One finger carries the handle's motion from the cover of an indoor busway switch to the snap mechanism in the box, and parts from it freely when the cover opens; 3,000 are needed a year. It stands square on the back of a 4 mm steel plate, 50 mm below the handle's axis, and swings with it 26 degrees to each side of level, pushing upright 8 mm horns whose axes lie 14 to 34 mm behind the plate's back as they turn away. At OFF the finger is at the left, and the first horn's near face, 7.6 mm left of the handle's axis, must be met after 11.5 degrees of free travel; a 200 N pull on a jammed switch puts 338 N on the finger, and nothing may project in front of the plate.

The free travel sets the diameter. After 11.5 degrees the finger is still 14.5 degrees from level, so its axis is 50 x sin 14.5 = 12.5 mm left of the handle's. The horn's face is at 7.6 mm, which leaves a radius of 5 mm: a 10 mm round bar.

That is also strong enough. With the horn at its farthest, 338 x 34 / 98 = 117 MPa at the plate, and S355 yields at 355. A 6 mm bar would see about 540 MPa and bend. S355 welds well, which matters because the finger is held by a weld alone.

It projects 40 mm behind the plate, so it still covers the full width of a horn whose axis is 34 mm away. The total length is 43 mm: the front end stops 1 mm below the plate's face, and a plug weld fills that hollow and is dressed flush. A plain round needs no machining, so it is sawn from bar, then zinc-plated with the plate.

The model, in CadQuery:

```python
"""Fork pin."""

import cadquery as cq

T = 1.5                                     # the cover's sheet
DOUBLER_T = 3
WASHER_T, WAVE = 2, (18, 10.5, 1.5)         # the room that a DIN 137 A10 fills: it is 0.8 thick, and 2 high when free
DRIVE_Y = T + DOUBLER_T + WAVE[2] + WASHER_T        # front face of the finger's plate, from the cover's face
SUNK = 1                                    # the finger ends so deep in the plate's hole, for a plug weld
FORK_D = 10
FORK_TIP = 52
FORK_L = FORK_TIP - DRIVE_Y - SUNK
d = FORK_D
length = FORK_L

result = cq.Workplane("XY").circle(d / 2).extrude(length)
```
